Thread on an embroidery machine is braked by pinching it between a fixed seat and a loose, sprung part, which is the one to design. The seat is 17 mm across: flat out to a diameter of 12 mm, then falling away by 0.8 mm at its rim. From its middle rises a polished spigot, 5.7 mm in diameter and 3 mm high, round which the thread runs. Coil springs of 8 or 10.2 mm outside diameter press on the part's back with about 0.7 to 2.3 N. A hollow knob, 18.6 mm wide inside, begins 5 mm above the seat's flat. Thread is laid in from the side by hand and then runs for hours, so the faces must stay smooth. With thirty in each machine, 9,000 are needed a year.

The thread should find its own way to the flat, so the disc mirrors the seat: flat to 12 mm, then dished upward by 0.8 mm at a 17 mm rim. Together they form a vee that is 1.6 mm open at the edge, or 1.7 mm with the disc's rim rounded, and closes where the pinch begins.

At 9,000 a year a press tool is worth having. The disc is blanked from 0.6 mm stainless sheet and then dished, which keeps the thickness even. Chrome plating gives the thread a hard, smooth face, but it does not hide a burr. Sharp edges at bore and rim would fray it: the bore's stands only 0.1 mm from the spigot, so it presses on the running thread, and thread is laid in past the rim. Both are therefore rounded by 0.15 mm, on the back as well as on the thread's side, which tumbling does before the plating; anything from 0.1 to 0.2 mm will do.

The 5.9 mm bore has 0.2 mm of play on the spigot, so the disc can tilt and lift over a slub without jamming. Both springs stand on the flat part of its back. The disc is 1.34 mm high in all, well short of the knob.

The part in CadQuery (millimetres):

```python
"""Tension disc. Dished: with the seat it makes a vee that draws the thread in."""

import cadquery as cq

DISC_D = 17
DISC_BORE = 5.9
DISC_T = 0.6
DISC_FLAT = 12
DISC_DISH = 0.8
EDGE_R = 0.15  # at bore and rim, tumbled before plating: 0.1 to 0.2

face = [(DISC_BORE / 2, 0), (DISC_FLAT / 2, 0), (DISC_D / 2, DISC_DISH)]

result = (
    cq.Workplane("XZ")
    .polyline(face + [(r, z + DISC_T) for r, z in face[::-1]])
    .close()
    .revolve(360, (0, 0, 0), (0, 1, 0))
    .faces("%CYLINDER")
    .edges("%CIRCLE")
    .fillet(EDGE_R)
)
```
